- Holds two cutting wheels under the pipe and returns the cutting thrust to the upper frame. It swings open at the left and is latched at the right.
- Datum: midway between hinge (−108, 0) and catch pin (108, 0); y toward the pipe, z from the wheel plane.
- Upper frame: 16 mm thick at both ends. Left eye radius 16.5, on a 10.96 mm bolt; right tongue from x = 93 to 119, down to y = −12.
- Catch pin: 10 mm, driven into this part. The latch hooks pass outside z = ±18.25.
- Wheels: 46 mm across at (±56, −38); hubs 20 across and 20 wide. Pins 8.96 mm, 34 long, with heads 11.4 across flats and 3.5 high that must not turn. Only a 9.03 mm band, 4 long under the head, grips this part's hole and keeps the pin in.
- Helper's tube: on x = 0, pointing away from the pipe; G3/4 end, 26.44 mm plain behind the thread.
- Loads: 8 kN from the pipe; 160 N m from the tube.
- 3,000 a year, used in wet soil.

Two forks, two wheel seats and a socket must keep their places under 8 kN, so one ductile iron sand casting carries them all.

The fork gaps are 16.1 mm, 0.05 mm a side on the frame. Their floors lie 22 mm from the pin axes, which clears the tongue's inner corner. Across the ears the forks measure 35 mm and pass inside the hooks with 0.75 mm a side.

Cores form the wheel pockets, 17 mm high. A cutter then faces the cheeks to 20.1 mm for the hubs. Slots 12 mm wide key the pins' flatted heads. Cheeks and pin holes are cut in one set-up with the forks, because both wheels must run in the frame's plane.

The socket's first 16 mm is plain, 26.5 mm across, and supports the tube in bending. The G3/4 thread lies behind it, and the tube tightens on a floor 31 mm deep. The barrel is 37 mm wide, which leaves walls of about 5 mm.

The part in CadQuery (millimetres):

```python
"""Lower yoke."""

import cadquery as cq
from math import atan2, cos, degrees, hypot, radians, sin, tan

DRAFT = 2  # sand castings part in the plane of the wheels; heights named _Z count from that plane
STOCK = 2  # on cast faces that are machined
SIDE_PLAY = 0.05
PIN_D = 10
RAIL_Z = 8
HINGE_X = 108
HINGE_D = 11
BOW_Y, BOW_Z, BOW_ROUND, FORK_R, FORK_Z = 29.5, 16, 13, 13.5, 17.5
BOW_R = hypot(HINGE_X, BOW_Y) + FORK_R
THROAT_Y, THROAT_R, LOW_WHEEL_Y = -17, 50, -38
PAD = [(70, -12), (90.5, -48), (128, 5), (128, 30), (70, 30)]
FORK_GAP, FORK_DEPTH, FORK_ANGLE = 2 * (RAIL_Z + SIDE_PLAY), 22, 236
POCKET = [(24, -86, 6), (65, -70, 90), (98, -32, 5), (58, -2, 3), (24, -2, 3)]  # cored room for the right-hand wheel
SOCKET_X, SOCKET_Z, SOCKET_END = 18.5, 18.5, -101
WHEEL_X = 56
HUB_Z = 10
AXLE_HOLE = 9
AXLE_SINK_D = 10.4
BOSS_R, BOSS_Z, KEY_W, KEY_Z, KEY_PAST = 10.5, 19, 12, 15.5, 6.5
POCKET_Z, CHEEK_Z, CHEEK_R, CHEEK_OFF, CHEEK_ANGLE = 8.5, HUB_Z + SIDE_PLAY, 31.5, 19.5, 50
PIPE_THREAD_D = 26.44
SOCKET_DEPTH, SOCKET_HOLE, RELIEF_D, RELIEF_L = 31, 19, 26.8, 3  # the end of the tube is screwed tight against the socket's floor
SLEEVE_D, SLEEVE_L = 26.5, 16  # the socket's plain mouth holds the tube behind its thread, and takes a helper's 300 N off the thread
SIDES = (1, -1)


def polar(r, angle, at=(0, 0)):
    return at[0] + r * cos(radians(angle)), at[1] + r * sin(radians(angle))


def both_sides(x, y):
    return [(side * x, y) for side in SIDES]


def rounded(corners):
    """An outline from its (x, y, radius) corners."""
    points = [c[:2] for c in corners]
    outline = cq.Sketch().polygon([*points, points[0]])
    for x, y, r in corners:
        outline = outline.vertices(cq.selectors.NearestToPointSelector((x, y, 0))).fillet(r).reset()
    return outline


def drafted(plan, height, edge):
    """A cast plate: it rises from the parting both ways with draft, and has rounded edges."""
    return (
        cq.Workplane()
        .placeSketch(plan)
        .extrude(height, taper=DRAFT)
        .faces(">Z")
        .edges()
        .fillet(edge)
        .mirror("XY", union=True)
    )


def cast_boss(r, height, edge=1.5):
    return drafted(cq.Sketch().circle(r), height, edge)


def cast_barrel(half_width, height, y0, y1):
    """A boss along y with a flat top, sloping shoulders and drafted ends."""
    slope = radians(DRAFT)
    top = half_width - height * tan(slope)
    flank = [(half_width, 0), (top + 9 * sin(slope), height - 9 * cos(slope)), (top - 4.5, height)]
    ends = (
        cq.Workplane(origin=(0, (y0 + y1) / 2, 0))
        .rect(4 * half_width, y1 - y0)
        .extrude(height + 1, taper=DRAFT)
    )
    return (
        cq.Workplane("XZ", origin=(0, y1 + 1, 0))
        .polyline(flank + [(-x, z) for x, z in reversed(flank)])
        .close()
        .extrude(y1 - y0 + 2)
        .edges("|Y")
        .filter(lambda e: e.Center().z > 1)
        .fillet(3)
        .intersect(ends)
        .mirror("XY", union=True)
    )


def cheek_centre(wheel_y, way):
    """Centre of the cutter that faces the cheeks of the right-hand pocket; way is the side of the pipe."""
    return polar(CHEEK_OFF, way * (180 - CHEEK_ANGLE), (WHEEL_X, wheel_y))


def seat_wheels(body, wheel_y, way):
    """Machines two wheel seats: cheeks, pin holes and the slots that key the pins' heads."""
    cheeks = (
        cq.Workplane()
        .pushPoints(both_sides(*cheek_centre(wheel_y, way)))
        .circle(CHEEK_R)
        .extrude(CHEEK_Z, both=True)
    )
    slots = (
        cq.Workplane(origin=(0, 0, KEY_Z))
        .pushPoints(both_sides(WHEEL_X, wheel_y + way * KEY_PAST))
        .slot2D(4 * KEY_PAST + KEY_W, KEY_W, 90)
        .extrude(BOSS_Z)
    )
    return (
        body.cut(cheeks)
        .cut(slots)
        .copyWorkplane(cq.Workplane(origin=(0, 0, KEY_Z)))
        .pushPoints(both_sides(WHEEL_X, wheel_y))
        .cskHole(AXLE_HOLE, AXLE_SINK_D, 90)
    )


def lower_casting():
    bow_angle = degrees(atan2(-BOW_Y, HINGE_X))
    fork_out, fork_top, fork_in = (
        polar(FORK_R, a, (HINGE_X, 0)) for a in (bow_angle, (bow_angle + 150) / 2, 150)
    )
    flank_end = (WHEEL_X + 3, LOW_WHEEL_Y + 9.5)
    throat_end = polar(THROAT_R, 270 + 69, (0, THROAT_Y))

    # the flank leaves the fork's round at a tangent
    dx, dy = flank_end[0] - fork_in[0], flank_end[1] - fork_in[1]
    chord_angle = degrees(atan2(dy, dx))
    flank_mid = polar(
        hypot(dx, dy) / 2 * tan(radians(-120 - chord_angle) / 2),
        chord_angle + 90,
        (fork_in[0] + dx / 2, fork_in[1] + dy / 2),
    )

    def left(point):
        return -point[0], point[1]

    outline = (
        cq.Workplane()
        .moveTo(*left(fork_out))
        .threePointArc((0, BOW_Y - BOW_R), fork_out)
        .threePointArc(fork_top, fork_in)
        .threePointArc(flank_mid, flank_end)
        .lineTo(*throat_end)
        .threePointArc((0, THROAT_Y - THROAT_R), left(throat_end))
        .lineTo(*left(flank_end))
        .threePointArc(left(flank_mid), left(fork_in))
        .threePointArc(left(fork_top), left(fork_out))
        .close()
    )
    plan = (
        cq.Sketch()
        .face(outline.val())
        .vertices()
        .filter(lambda v: hypot(abs(v.X) - WHEEL_X, v.Y - LOW_WHEEL_Y) < BOSS_R)
        .fillet(4.5)
        .reset()
    )
    pad = (
        plan.copy()
        .polygon([*PAD, PAD[0]], mode="i")
        .vertices()
        .filter(lambda v: v.Y < -6)
        .fillet(5)
        .reset()
    )
    back_r, back_z = BOW_R + 0.2, BOW_Z + 0.2
    back_top = back_r - back_z * tan(radians(DRAFT + 2))
    corner = (
        cq.Sketch()
        .polygon([(0, -back_z), (back_top, -back_z), (back_r, 0), (back_top, back_z), (0, back_z), (0, -back_z)])
        .vertices()
        .filter(lambda v: abs(v.X - back_top) < 0.1)
        .fillet(BOW_ROUND)
        .reset()
    )
    back = cq.Workplane("YZ").placeSketch(corner).revolve(360, (0, 0, 0), (0, 1, 0))
    body = (
        drafted(plan, BOW_Z, 2.5)
        .intersect(back.translate((0, BOW_Y, 0)))
        .union(drafted(pad, FORK_Z + STOCK, 3.5).mirror("YZ", union=True))
        .union(cast_barrel(SOCKET_X, SOCKET_Z, SOCKET_END, THROAT_Y - THROAT_R + 2))
    )
    for x, y in both_sides(WHEEL_X, LOW_WHEEL_Y):
        body = body.union(cast_boss(BOSS_R, BOSS_Z).translate((x, y, 0)))
    return body


def lower_cores():
    return drafted(rounded(POCKET), POCKET_Z, 2.5).mirror("YZ", union=True)


pads = (
    cq.Workplane(origin=(0, 0, FORK_Z))
    .polyline(PAD)
    .close()
    .offset2D(2)
    .extrude(2 * STOCK)
    .mirror("YZ", union=True)
    .mirror("XY", union=True)
)
fork_gaps = (
    cq.Workplane(origin=(HINGE_X, 0, 0))
    .transformed(rotate=(0, 0, FORK_ANGLE))
    .center(FORK_DEPTH - 25, 0)
    .rect(50, 70)
    .extrude(FORK_GAP / 2, both=True)
    .mirror("YZ", union=True)
)
socket = (
    cq.Workplane(origin=(0, SOCKET_END, 0))
    .polyline([
        (0, 0),
        (SLEEVE_D / 2, 0),
        (SLEEVE_D / 2, SLEEVE_L),
        (PIPE_THREAD_D / 2, SLEEVE_L),
        (PIPE_THREAD_D / 2, SOCKET_DEPTH - RELIEF_L),
        (RELIEF_D / 2, SOCKET_DEPTH - RELIEF_L),
        (RELIEF_D / 2, SOCKET_DEPTH),
        (SOCKET_HOLE / 2, SOCKET_DEPTH),
        (SOCKET_HOLE / 2, 40),
        (0, 40),
    ])
    .close()
    .revolve(360, (0, 0, 0), (0, 1, 0))
)

yoke = seat_wheels(lower_casting().cut(lower_cores()), LOW_WHEEL_Y, 1)
yoke = yoke.cut(pads).cut(fork_gaps)
for x, d in ((-HINGE_X, HINGE_D), (HINGE_X, PIN_D)):
    yoke = yoke.copyWorkplane(cq.Workplane(origin=(0, 0, BOSS_Z))).pushPoints([(x, 0)]).hole(d)
yoke = yoke.cut(socket)

result = yoke
```
